We need the floor of a fog chamber, which is also the lid of the disinfectant tank below. One per robot, 200 a year.

Sizes are from the tank's axis, with x to the right and y to the rear.
- Tank roof: a 160 mm opening, with a sponge gasket from radius 86 to 100 around it.
- Six M5 rods on radius 110, the first at 30° from the front. Metal stops round them, 12 across, carry the floor 2 above the roof. The roof is moulded, so the rods scatter a little.
- Chamber wall: polypropylene pipe, 200 outside with a 5 wall, up to 1.8 over size. Its joint must be tight for good.
- Pipes through the floor: 12 mm at (34, 48) and 25 mm at (-34, 48), both polypropylene and joined tight.
- Atomiser: 99 in diameter, 0.85 kg, centred at (0, -35). It must not wander, yet lift out by hand.

Above stand 55 mm of peroxide solution.

Everything joined to this floor is polypropylene, so the floor is too, and the wall and pipes can be welded in. It is routed from 12 mm plate, 240 mm across, which covers the rods.

The atomiser stands by its weight in a seat of 101 mm, 5 deep. The 2 mm of play lets it lift out. Under it 7 mm of plate remain, ample for about 1.4 kg of liquid and the atomiser.

A ring groove, 2 deep, locates the wall for welding. It runs from radius 93.8 to 101.2, which is 1.2 wider than the pipe on each side, because such pipe comes over size. The pipe holes are 12.4 and 25.4, with 0.2 all round for the weld.

The rod holes are 6.6 for M5, so a moulded roof's scatter does not bind them. They still land on the metal stops, which set the gasket's squeeze.

The model, in build123d:

```python
"""Chamber floor."""

import math
from functools import cache
from build123d import *

DOWN = (Align.CENTER, Align.CENTER, Align.MAX)
FEED_D = 12
FEED_AT = (34, 48)
OVERFLOW_D = 25
OVERFLOW_AT = (-34, 48)
CHAMBER_R = 100
CHAMBER_WALL = 5
CHAMBER_T = 12
FLANGE_R = 120
TIE_RODS = 6
TIE_ROD_R = 110
ATOMISER_D = 99
ATOMISER_Y = -35
ATOMISER_SEAT = 5
ATOMISER_PLAY = 2
WELD_SEAT = 2
WELD_PLAY = 0.2
WALL_PLAY = 1.2  # PP pipe to DIN 8077 is up to 1.8 over size
CLEAR = {3: 3.4, 4: 4.5, 5: 5.5, 6: 6.6}


def polar(angle, r):
    """The point at that angle from the front."""
    return r * math.sin(math.radians(angle)), -r * math.cos(math.radians(angle))


def holes(points, d):
    """Round faces, to be cut as holes from a sketch."""
    return [Pos(*point) * Circle(d / 2, mode=Mode.PRIVATE).face() for point in points]


TIE_ROD_HOLES = [polar((k + 0.5) * 360 / TIE_RODS, TIE_ROD_R) for k in range(TIE_RODS)]
PIPE_HOLES = [(FEED_AT, FEED_D + 2 * WELD_PLAY), (OVERFLOW_AT, OVERFLOW_D + 2 * WELD_PLAY)]
WALL_SEAT = (CHAMBER_R + WALL_PLAY, CHAMBER_R - CHAMBER_WALL - WALL_PLAY)


def chamber_flange(openings):
    with BuildSketch(mode=Mode.PRIVATE) as flange:
        Circle(FLANGE_R)
        add(holes(TIE_ROD_HOLES, CLEAR[6]) + [hole for point, d in openings for hole in holes([point], d)], mode=Mode.SUBTRACT)
    return flange.sketch


@cache
def make_chamber_floor():
    with BuildPart() as floor:
        extrude(chamber_flange(PIPE_HOLES), CHAMBER_T)
        with Locations((0, ATOMISER_Y, CHAMBER_T)):  # the atomiser stands in it by its weight, and lifts out
            Cylinder((ATOMISER_D + ATOMISER_PLAY) / 2, ATOMISER_SEAT, align=DOWN, mode=Mode.SUBTRACT)
        with BuildSketch(Plane.XY.offset(CHAMBER_T)):
            Circle(WALL_SEAT[0])
            Circle(WALL_SEAT[1], mode=Mode.SUBTRACT)
        extrude(amount=-WELD_SEAT, mode=Mode.SUBTRACT)
    return floor.part


result = make_chamber_floor()
```
